People will haul this underwater robot out by its cable. The pull must go from a cable clamp into the frame's rear wall without loading any connector.

Datum: the wall's inner face, midway between two 5.5 mm holes that are 19 mm apart on a level line.

- Wall: 3 mm plastic. Screws are put in from outside, and there is no room for loose nuts inside. From 11 to 19 mm above the datum, a flange inside leaves a gap of only 4.4 mm to the wall.
- Clamp: its 32 x 20 mm seat is centred 169 mm above the datum and 21 mm in from the wall. It faces away from the wall and leans 7° inward, in line with the cable's exit.
- The clamp has two M4 screws, 19 mm apart.
- Pull: 300 N along the seat, upward, 3.8 mm in front of it.
- Environment: flooded with sea water, then stored wet.
- 300 a year.

A strap of 3 mm stainless 316 does this with one bend. Laser cutting and a press brake need no special tools at 300 a year.

The foot lies flat on the wall and the strap leaves it at 7°, so it points along the cable. The line of pull then passes only about 4 mm from the wall at the foot's screws, which keeps the prying on the plastic small. The bend starts 24 mm above the screws, past the flange, which the flat part clears by 1.4 mm.

Both ends are 32 x 20 mm heads with 4 mm corners, to match the clamp and to spread the load on the wall. Between them the strap narrows to 16 mm. There 300 N gives 300 / 48 = 6 MPa of tension. The pull acts 5.3 mm from the middle of the sheet, which adds 300 x 5.3 / 24 = 66 MPa of bending. The steel yields at about 200 MPa.

The foot's holes are tapped M5, so no nuts are needed inside. The upper holes are 4.5 mm, clear for the clamp's M4 screws.

CAD program (CadQuery, mm):

```python
"""Tether anchor. A strap in line with the cable's exit, which leads the cable's pull into the frame's rear wall. The origin is the datum; y points up the wall and z inward from it"""

import math
import cadquery as cq

SIDES = (-1, 1)  # left, right
ANCHOR_SHEET = 3
ANCHOR_WIDTH = 32
ANCHOR_STEM = 16
ANCHOR_HEAD = 20
ANCHOR_KNEE = 24
ANCHOR_BEND = 7
ANCHOR_LEG = 146
CLAMP_SCREW_X = 9.5
CLAMP_SCREWS = [(side * CLAMP_SCREW_X, 0) for side in SIDES]
BEND_AXIS_Z = 2.5 * ANCHOR_SHEET
ANCHOR_TOP = cq.Location((0, ANCHOR_KNEE, BEND_AXIS_Z), (1, 0, 0), ANCHOR_BEND) * cq.Location((0, ANCHOR_LEG, -BEND_AXIS_Z))  # the back of the strap, at the clamp


def anchor_end(stem, hole):
    """A head with round corners and two screw holes, and so much of the stem along y."""
    strap = cq.Workplane("XY").center(0, stem / 2).rect(ANCHOR_STEM, abs(stem)).extrude(ANCHOR_SHEET)
    return (
        cq.Workplane("XY")
        .rect(ANCHOR_WIDTH, ANCHOR_HEAD)
        .extrude(ANCHOR_SHEET)
        .edges("|Z")
        .fillet(4)
        .union(strap)
        .edges("|Z")
        .filter(lambda e: math.isclose(abs(e.Center().x), ANCHOR_STEM / 2, abs_tol=1e-5) and abs(e.Center().y) < abs(stem) - 1)
        .fillet(3)
        .faces(">Z")
        .workplane(origin=(0, 0, 0))
        .pushPoints(CLAMP_SCREWS)
        .hole(hole)
    )


foot = anchor_end(ANCHOR_KNEE, 5)  # M5
leg = anchor_end(-ANCHOR_LEG, 4.5).val().moved(ANCHOR_TOP)
bend = (
    cq.Workplane("XZ", origin=(0, ANCHOR_KNEE, 0))
    .moveTo(0, ANCHOR_SHEET / 2)
    .rect(ANCHOR_STEM, ANCHOR_SHEET)
    .revolve(ANCHOR_BEND, (0, BEND_AXIS_Z, 0), (1, BEND_AXIS_Z, 0))
)

result = foot.union(bend).union(cq.Workplane(obj=leg))
```
